Three mitre gears, 43 mm across their tips, couple a rover's two rockers, and this piece holds the inner bearings of both rocker shafts around them. With the gears' apex as datum (x along the shafts, z up), the side gears and their shims end at x ±40, where 15 x 32 x 9 bearings begin; an idler comes down from above on a separate bridge seated at z 38.5, the floor lies at z -60.1 with M5 screws at (±20, ±20), and cross plates lie on the faces at y ±35 with M4 screws at x ±43.75, z -37 and -9, and 4 mm dowels at z -53. Each bearing takes up to an estimated 1.3 kN in any radial direction, two M6 buffer screws per side sit at y ±27, z 20.7, the place is dry, and two are made a year.

The two bearing seats must share one axis, and the gears must go in from above. A U milled from a solid 6061 block does both. It is 98 x 70 x 98.6 mm, with cheeks 10.5 thick and a 10 mm base. The 77 mm opening is milled out first, with 10 mm radii at its foot: it takes away 70% of the block, and the stress this frees can bend the cheeks. Only then are the seats bored, with a packing block fitted between the cheeks so that they cannot spring away from the tool.

Each seat is cut 0.02 under the bearing's 32 mm. A 1.5 mm lip with a 29 mm hole stops the outer ring and leaves the inner ring free to turn. A plate screwed on from outside, with M3 threads 15 mm to each side of the axis, shuts the bearing in.

The cheeks' tops take four M4 threads and two dowels for the bridge, so the idler returns to the same mesh after service. The cross plates' threads and dowel holes go 10 mm deep into the sides.

The part in CadQuery (millimetres):

```python
"""Differential housing. A U between the cross plates; each cheek holds an inner pivot bearing between a lip and a retainer. The gears' apex is the origin."""

import math
import cadquery as cq

PIVOT_Z = 290
ROCKER_SWING = 30  # degrees each way
SIDES = (-1, 1)  # right, left
SHEET = 1.9
LEAD_IN = 0.5
TIGHT = 0.02  # a seat under a single-row bearing or a dowel (N7)
PITCH = {3: 0.5, 4: 0.7, 5: 0.8, 6: 1.0, 8: 1.25}
CORE = {3: 2.5, 4: 3.3, 5: 4.2, 6: 5.0, 8: 6.8}
RUN_OUT = 4  # pitches of core hole under a blind thread
DOWEL = 4
GEAR_BEARING = (15, 32, 9)
SHIM = (15, 21, 1.5)  # DIN 988; two behind each side gear, chosen in steps of 0.1 to set the backlash
BOX_Z = 228
FLOOR_Z = BOX_Z + SHEET
GEAR_BACK = 37
LIP = 1.5  # the shoulder behind a bearing's outer ring
CHEEK_IN = GEAR_BACK + 2 * SHIM[2] - LIP
CHEEK_OUT = CHEEK_IN + LIP + GEAR_BEARING[2]
HOUSING_W, HOUSING_BASE, HOUSING_R = 70, 10, 10
HOUSING_DROP = PIVOT_Z - FLOOR_Z
HOUSING_SCREWS = [(x, y) for x in (-20, 20) for y in (-20, 20)]
BRIDGE_X = (CHEEK_IN + CHEEK_OUT) / 2
BRIDGE_SCREWS = [(x, y) for x in (-BRIDGE_X, BRIDGE_X) for y in (-19, 19)]
BRIDGE_DOWELS = [(-BRIDGE_X, 8), (BRIDGE_X, -8)]
BRIDGE_THREAD, BRIDGE_DOWEL_DEPTH = 11, 8
STOP_R = 34
STOP_PIN = 10
BUFFER_D = 16
STOP_ANGLE = math.radians(ROCKER_SWING) + math.asin((STOP_PIN + BUFFER_D) / 2 / STOP_R)
BUFFERS = [(s * STOP_R * math.sin(STOP_ANGLE), STOP_R * math.cos(STOP_ANGLE)) for s in (1, -1)]
CROSS_SCREW_Z = (-37, -9)
CROSS_DOWEL_Z = (-53, 9)
CROSS_DEPTH = 10
HOUSING_DOWELS = [(s * BRIDGE_X, CROSS_DOWEL_Z[0]) for s in SIDES]
SEAT_RELIEF = 29
RETAINER_SCREWS = [(x, y) for x in (-15, 15) for y in (-15, 15)]


def holes(body, plane, points, d, depth):
    """Holes into the plane, at (x, y) of that plane."""
    return body.copyWorkplane(cq.Workplane(plane)).pushPoints(points).hole(d, depth)


def tapped(body, plane, points, d, depth):
    """Blind threads, with their core hole below."""
    body = holes(body, plane, points, d, depth)
    return holes(body, plane, points, CORE[d], depth + RUN_OUT * PITCH[d])


def seat(body, plane, bearing, under):
    """A bearing's seat at the plane's origin, with a lead-in."""
    return (
        body.copyWorkplane(cq.Workplane(plane))
        .pushPoints([(0, 0)])
        .cskHole(bearing[1] - under, bearing[1] + 2 * LEAD_IN, 90, bearing[2])
    )


def cross_holes(body, plane, screws, dowels):
    """Threads and dowel holes in a face that a cross plate lies on."""
    body = tapped(body, plane, screws, 4, CROSS_DEPTH)
    return holes(body, plane, dowels, DOWEL - TIGHT, CROSS_DEPTH)


cavity = (
    cq.Workplane("XY", origin=(0, 0, HOUSING_BASE - HOUSING_DROP))
    .box(2 * CHEEK_IN, HOUSING_W, 2 * HOUSING_DROP, centered=(True, True, False))
    .edges("|Y")
    .edges("<Z")
    .fillet(HOUSING_R)
)
housing = (
    cq.Workplane("XY", origin=(0, 0, -HOUSING_DROP))
    .box(2 * CHEEK_OUT, HOUSING_W, HOUSING_DROP + CHEEK_IN, centered=(True, True, False))
    .cut(cavity)
)

for s in SIDES:
    cheek = cq.Plane(origin=(s * CHEEK_OUT, 0, 0), xDir=(0, s, 0), normal=(s, 0, 0))
    housing = seat(housing, cheek, GEAR_BEARING, TIGHT)
    housing = holes(housing, cheek, [(0, 0)], SEAT_RELIEF, CHEEK_OUT - CHEEK_IN)
    housing = holes(housing, cheek, RETAINER_SCREWS, 3, CHEEK_OUT - CHEEK_IN)
    housing = holes(housing, cheek, BUFFERS, 6, CHEEK_OUT - CHEEK_IN)
    side = cq.Plane(origin=(0, s * HOUSING_W / 2, 0), xDir=(-s, 0, 0), normal=(0, s, 0))
    housing = cross_holes(housing, side, [(a * BRIDGE_X, z) for a in SIDES for z in CROSS_SCREW_Z], HOUSING_DOWELS)

top = cq.Plane(origin=(0, 0, CHEEK_IN), xDir=(1, 0, 0), normal=(0, 0, 1))
housing = tapped(housing, top, BRIDGE_SCREWS, 4, BRIDGE_THREAD)
housing = holes(housing, top, BRIDGE_DOWELS, DOWEL - TIGHT, BRIDGE_DOWEL_DEPTH)
base = cq.Plane(origin=(0, 0, HOUSING_BASE - HOUSING_DROP), xDir=(1, 0, 0), normal=(0, 0, 1))
housing = holes(housing, base, HOUSING_SCREWS, 5, HOUSING_BASE)

result = housing
```
